Each of a drone's six thrusters needs a ring round its 62 mm propeller, to guide the flow and take knocks. Heights run from the ring's motor-side edge. The propeller's middle is at 20 mm. The motor hangs on three arms: a stalk at 0 degrees, 6.4 mm thick and reaching up to 9 mm, and two struts at 120 and 240 degrees that end 33 mm from the axis and take radial M2 countersunk screws at 3 mm. Once the ring is on, two 3 mm screws are driven inward beside the stalk, 7.2 mm to each side at 4 mm height; their tips stop 33 mm out along it. A guard stands on three seats at 35.5 mm height, 28.6 mm from the axis, at 60, 180 and 300 degrees, with 2.2 mm thread-forming screws. The body leaves an opening 74.1 mm across. People lift the 5 kg vehicle by this ring, with 100 N opposite the stalk. It lives in salt water; 6,000 are needed a year.

Lifting and knocks call for a stiff, tough plastic that can't rust: PA6-GF30, injection moulded, which 6,000 a year easily justify.

The ring is 41.5 mm long and 73.4 mm across at its belly. Outside, the mould parts at the belly, 19 mm up; inside, at the 64 mm throat, 29 mm up. The wall falls away from both lines, so it draws without slides. At the propeller the bore is about 64.7 mm, which leaves 1.3 mm at the blade tips. Both edges are rounded.

A notch open to the motor-side edge lets the ring slide over the stalk. Two countersunk holes take the strut screws, and two 3.2 mm holes take the screw tips beside the stalk. The ring is therefore held at all three arms, and a lift on its far side doesn't hang on two M2 screws alone. These holes are drilled after moulding.

Three lugs grow inward from the throat as seats for the guard, with 1.8 mm pilot holes.

The model, in FreeCAD:

```python
"""Duct."""

import math
import FreeCAD as App
import Part
from FreeCAD import Vector

SIDES = (1, -1)
DUCT_L, DUCT_R, DUCT_BELLY, THROAT_R, THROAT_Z = 41.5, 36.7, 19, 32, 29
RIM_R, LIP_R, RIM_T = 35.2, 34.7, 2.1
STRUTS, GUARD_STRUTS = (120, 240), (60, 180, 300)
POD_TOP = 9
DUCT_SCREW_Z = 3
CONE = [(15, 35.5), (14.4, 41.5), (11.8, 50), (7, 58), (0, 66)]
GUARD_SCREW = 28.6
STALK_T = 6.4
FOOT_SCREW = 7.2
FOOT_Z = 4
DUCT_PEG = 3.2  # holes that take the tips of the two 3 mm screws beside the stalk, so that the duct is held on all three arms


def sin(degrees):
    return math.sin(math.radians(degrees))


def cos(degrees):
    return math.cos(math.radians(degrees))


def polar(r, degrees):
    return r * cos(degrees), r * sin(degrees)


def outline(*runs, z=None):
    """A closed wire through points, upright in XZ or level at z. A list of three points is an arc."""
    runs = [r if isinstance(r, list) else [r] for r in runs]
    runs = [[Vector(x, 0, y) if z is None else Vector(x, y, z) for x, y in r] for r in runs]
    edges = []
    for run, after in zip(runs, runs[1:] + runs[:1]):
        if len(run) == 3:
            edges.append(Part.Arc(*run).toShape())
        if (after[0] - run[-1]).Length > 1e-6:
            edges.append(Part.LineSegment(run[-1], after[0]).toShape())
    return Part.Wire(edges)


def radial(r, degrees, z):
    """On a round piece, looking outward."""
    return App.Placement(Vector(*polar(r, degrees), z), App.Rotation(Vector(0, 0, 1), Vector(*polar(1, degrees), 0)))


def turned(*runs, at=App.Placement()):
    solid = Part.Face(outline(*runs)).revolve(Vector(0, 0, 0), Vector(0, 0, 1), 360)
    return solid.transformed(at.toMatrix())


def tapered(wires):
    return Part.makeLoft(wires, True, True)


def pin(d, z0, z1, at):
    return Part.makeCylinder(d / 2, z1 - z0, Vector(0, 0, z0)).transformed(at.toMatrix())


def duct_outside():
    """The barrel of a duct as two arcs, from the motor's side."""
    return [[(RIM_R, 0.8), (DUCT_R - 0.5, DUCT_BELLY / 2), (DUCT_R, DUCT_BELLY)], [(DUCT_R, DUCT_BELLY), (DUCT_R - 0.6, 30), (LIP_R, DUCT_L - 0.8)]]


def duct_screw_planes():
    return [radial(RIM_R + 0.4, a, DUCT_SCREW_Z) for a in STRUTS]


def duct_blank():
    seat = CONE[0][1]
    rim = [(RIM_R - RIM_T, 0.8), (RIM_R - RIM_T / 2, 0), (RIM_R, 0.8)]
    lip = [(LIP_R, DUCT_L - 0.8), (LIP_R - RIM_T / 2, DUCT_L), (LIP_R - RIM_T, DUCT_L - 0.8)]
    duct = turned(rim, *duct_outside(), lip, (THROAT_R, THROAT_Z))
    lug = tapered([
        outline(
            (33, -6.4 + t),
            (33, 6.4 - t),
            (GUARD_SCREW - 1.5, 2.7 - t),
            [(GUARD_SCREW - 2, 2.4 - t), (GUARD_SCREW - 3.1 + t, 0), (GUARD_SCREW - 2, -2.4 + t)],
            (GUARD_SCREW - 1.5, -2.7 + t),
            z=z,
        )
        for z, t in ((THROAT_Z, 0), (seat, 0.12))
    ])
    lugs = [lug.rotated(Vector(0, 0, 0), Vector(0, 0, 1), a) for a in GUARD_STRUTS]
    duct = duct.multiFuse(lugs).removeSplitter()
    for a in GUARD_STRUTS:
        duct = duct.cut(pin(1.8, THROAT_Z - 1, seat + 1, App.Placement(Vector(*polar(GUARD_SCREW, a), 0), App.Rotation())))
    return duct.cut(stalk_notch())


def stalk_notch():
    wires = []
    for z, t in ((-1, 0.6), (POD_TOP, 0.2)):
        w = (STALK_T + t) / 2
        wires.append(Part.makePolygon([Vector(30, -w, z), Vector(40, -w, z), Vector(40, w, z), Vector(30, w, z), Vector(30, -w, z)]))
    return tapered(wires)


def foot_screw_planes(x):
    return [App.Placement(Vector(x, s * FOOT_SCREW, FOOT_Z), App.Rotation(Vector(0, 0, 1), Vector(1, 0, 0))) for s in SIDES]


duct = duct_blank()
for at in duct_screw_planes():
    duct = duct.cut(turned((0, 1), (3.25, 1), (1.1, -1.15), (1.1, -4), (0, -4), at=at))
for at in foot_screw_planes(DUCT_R):
    duct = duct.cut(pin(DUCT_PEG, -6, 1, at))

result = duct
Part.show(result)
```
